On top of a glue feeder's lid a valve sends silicone into a hose, which hangs in a coil when the hand gun is parked. This part stands over the valve and holds the coil together.

- Datum: centre of the lid's top face.
- Fixing: four M4 threads in the lid at x ±17, y ±48.5.
- The valve fills y ±20 up to 105 mm high. Its hose leaves toward +x and its air regulator toward -x, so both of those sides stay open.
- A 14 mm hose and a 4 mm tube cross inside it along x, up to 245 mm high.
- Nothing above 320 mm.
- Side pull from the hose: 20 N at the top.
- Silicone must wipe off, and no edge may cut the hose.
- 300 a year.

An arch of one strip leaves both x sides open and needs no joints. I cut it from 2 mm 304 stainless, fold the feet, roll the crown and tumble it; that breaks the edges beside the hose and leaves a bare surface that wipes clean.

The strip is 49 mm wide, enough for two screws side by side in each foot. The legs start 74 mm apart, clear of the valve, and rise straight for about 70 mm. Then they lean out by 8 degrees to meet a crown of 58 mm inner radius. The coil therefore gets 116 mm of width where it hangs, while the feet stay on the lid's screws.

The crown's top is 283 mm above the lid, and its inside is 36 mm above the highest hose.

A side pull of 20 N bends each foot by about 20 x 283/4 = 1.4 N m. On a section 49 x 2 mm that is 43 MPa, so 2 mm is strong enough to stand alone.

CAD program (build123d, mm):

```python
"""Hose bow."""

import math
from build123d import *

CLEAR = {3: 3.4, 4: 4.5, 5: 5.5, 6: 6.6, 8: 9, 10: 11}  # clearance holes, ISO 273
BOW_T, BOW_W, BOW_FOOT, BOW_CREASE, BOW_LEAN, BOW_R, BOW_FLAP = 2, 49, 37, 65, 8, 58, 13
BOW_SCREWS = [(x, s * (BOW_FOOT + 11.5)) for x in (-17, 17) for s in (-1, 1)]
Y = Vector(0, 1, 0)
Z = Vector(0, 0, 1)
UP = (Align.CENTER, Align.CENTER, Align.MIN)
CUT = Mode.SUBTRACT


def around(middle, size):
    return middle - size / 2, middle + size / 2


def level(spots, z):
    return [(x, y, z) for x, y in spots]


def block(xs, ys, zs, mode=Mode.ADD):
    with Locations((sum(xs) / 2, sum(ys) / 2, sum(zs) / 2)):
        Box(abs(xs[1] - xs[0]), abs(ys[1] - ys[0]), abs(zs[1] - zs[0]), mode=mode)


def drill(d, mouths, way, depth):
    with Locations(*[Plane(mouth, z_dir=way) for mouth in mouths]):
        Cylinder(d / 2, depth, align=UP, mode=CUT)


def flange(root, out, up, width, length, t, angle=90, ears=0, radius=None):
    """A bend and the straight wall behind it. root is the middle of the flat's edge on its inner face; the flat runs
    toward out and folds toward up. ears widen the wall to close a corner. Gives the same three for the wall's far edge."""
    root, r, a = Vector(root), radius or t, math.radians(angle)
    with BuildSketch(Plane(root - up * t / 2, up, out)) as edge:
        Rectangle(t, width)
    revolve(edge.sketch, Axis(root + up * r, out.cross(up)), angle)
    root += out * r * math.sin(a) + up * r * (1 - math.cos(a))
    out, up = out * math.cos(a) + up * math.sin(a), up * math.cos(a) - out * math.sin(a)
    with Locations(Plane(root - up * t / 2, up, out)):
        Box(t, width + 2 * ears, length, align=UP)
    return root + out * length, out, up


lean = math.radians(BOW_LEAN)
leg = ((BOW_R + BOW_T) * math.cos(lean) - BOW_FOOT - BOW_T) / math.sin(lean)
with BuildPart() as bow:
    block(around(0, BOW_W), (-BOW_FOOT - 2 * BOW_T - BOW_FLAP, -BOW_FOOT - 2 * BOW_T), (0, BOW_T))
    edge, on, inside = flange((0, -BOW_FOOT - 2 * BOW_T, BOW_T), Y, Z, BOW_W, BOW_CREASE, BOW_T)
    edge, on, inside = flange(edge, on, inside, BOW_W, leg, BOW_T, BOW_LEAN)
    edge, on, inside = flange(edge - inside * BOW_T, on, -inside, BOW_W, leg, BOW_T, 180 + 2 * BOW_LEAN, radius=BOW_R)
    edge, on, inside = flange(edge - inside * BOW_T, on, -inside, BOW_W, BOW_CREASE, BOW_T, BOW_LEAN)
    flange(edge, on, inside, BOW_W, BOW_FLAP, BOW_T)
    drill(CLEAR[4], level(BOW_SCREWS, 0), Z, BOW_T)

result = bow.part
```
